- Closes the rear end of an air cylinder that launches a crash sled; four a year.
- Air at 25 MPa, charged and released at every shot: 2.54 MN on the cap.
- Datum: cylinder axis. The barrel is 440 outside and 360 inside, with an 8 mm lead-in at its bore.
- Four M36 tie rods at 180 either way from the axis draw the cap onto the barrel.
- Behind it stand two walls, 70 thick, centred 80 left and right. They take the thrust, from 133 below the axis to 230 above.
- Below it is a saddle at 230 under the axis, with M16 screws at 130 left and right, 60 in front of the walls' faces.
- A tube of 120 diameter is welded to the middle of its inner face.
- The air valve screws in from behind: M22 x 1.5 to ISO 9974-1, body 60 wide.

Since the walls stand close to the axis, the thrust passes almost straight through and hardly bends the cap. S355 is enough, and it takes the weld of the inner tube.

The cap is a 460 square block, sawn and milled, 120 thick behind the barrel's seat. The square holds the tie rods' 38 mm holes outside the barrel and rests flat on the saddle, where two M16 holes are tapped 30 deep.

A ring groove, 35 deep, takes the barrel's end and leaves a spigot 0.1 a side smaller than the bore. The spigot's seal groove, 10 wide, starts 16 from the shoulder, well past the lead-in. It holds an O-ring and a back-up ring.

The air port lies 163 above the axis, between the two walls, where 90 mm is free for the valve. Its 14 mm passage opens beside the inner tube. A spot face gives the valve its sealing seat.

The part in build123d (millimetres):

```python
"""Ram cap. The cylinder's axis is z, which points into the barrel; y is up."""

from functools import cache
from build123d import *

Y = Vector(0, 1, 0)
Z = Vector(0, 0, 1)
SIDES = (1, -1)
PORT, PORT_FACE, SPOT_FACE = 22, 34, 1  # ports M22 x 1.5 to ISO 9974-1: they seal on a ground face or a spot face
RAM_BORE = 360
BARREL_LEAD = 8
RAM_END, RAM_END_T, RAM_SPIGOT, BARREL_SEAT = 460, 120, 35, 446
TIE_ROD = 36
TIE_ROD_AT = 180
AIR_PORT_R = 163
SADDLE_SCREW_X = 130
CLEAR = {3: 3.4, 4: 4.5, 5: 5.5, 6: 6.6, 8: 9, 10: 11, 12: 13.5, 16: 17.5, 20: 22, 24: 26, 30: 32, 36: 38}
S355 = "structural steel S355"
BLUE = "#12389a paint"
PIECES, MAKERS = {}, {}


def made(name, material, finish, **more):
    """Lists a piece that the shop makes."""
    return listed(name, {"folder": name.lower().replace(" ", "_"), "material": material, "finish": finish, **more})


def listed(name, entry):
    def enter(maker):
        PIECES[name], MAKERS[name] = entry, cache(maker)
        return MAKERS[name]

    return enter


UPRIGHT = (Align.CENTER, Align.CENTER, Align.MIN)


def slab(xs, ys, zs, mode=Mode.ADD):
    """A block between two values on each axis."""
    with Locations((min(xs), min(ys), min(zs))):
        Box(*(abs(b - a) for a, b in (xs, ys, zs)), align=Align.MIN, mode=mode)


def boss(points, way, d, length, mode=Mode.ADD):
    with Locations(*[Plane(p, z_dir=way).location for p in points]):
        Cylinder(d / 2, length, align=UPRIGHT, mode=mode)


def drill(points, way, d, depth):
    boss(points, way, d, depth, Mode.SUBTRACT)


def turned(outline):
    """A body of revolution about z from (radius, z) corners."""
    with BuildSketch(Plane.XZ) as half:
        Polygon(*outline, align=None)
    revolve(half.sketch, Axis.Z)


def grooved(r, face, grooves):
    """Corners of a wall at radius r with grooves (at, width, depth), whose depth counts from the face that it runs on."""
    s = 1 if r > face else -1
    return [p for at, wide, deep in grooves for p in ((r, at), (face + s * deep, at), (face + s * deep, at + wide), (r, at + wide))]


def about(size):
    return -size / 2, size / 2


def corners(half):
    return [(a * half, b * half) for a in SIDES for b in SIDES]


RAM_SEAL = (BARREL_LEAD + 8, 10, 6)  # groove round a spigot: from the shoulder, width, depth under the bore


def air_port(at, way, depth):
    for d, deep in ((14, depth), (PORT, 22)):
        drill([at], way, d, deep)


def ram_end():
    """A square block with a ring groove whose floor, z = 0, takes the barrel, and the holes for tie rods and saddle screws."""
    r = RAM_BORE / 2 - 0.1
    slab(about(RAM_END), about(RAM_END), (-RAM_END_T, RAM_SPIGOT))
    drill([(0, 0, 0)], Z, BARREL_SEAT, RAM_SPIGOT)
    turned([(0, 0), (r, 0), *grooved(r, RAM_BORE / 2, [RAM_SEAL]), (r, RAM_SPIGOT), (0, RAM_SPIGOT)])
    drill([(x, y, -RAM_END_T) for x, y in corners(TIE_ROD_AT)], Z, CLEAR[TIE_ROD], RAM_END_T + RAM_SPIGOT)
    drill([(s * SADDLE_SCREW_X, -RAM_END / 2, -RAM_END_T / 2) for s in SIDES], Y, 16, 30)


@made("Ram cap", S355, BLUE)
def make_ram_cap():
    with BuildPart() as cap:
        ram_end()
        air_port((0, AIR_PORT_R, -RAM_END_T), Z, RAM_END_T + RAM_SPIGOT)
        drill([(0, AIR_PORT_R, -RAM_END_T)], Z, PORT_FACE, SPOT_FACE)
    return cap.part


result = make_ram_cap()
```
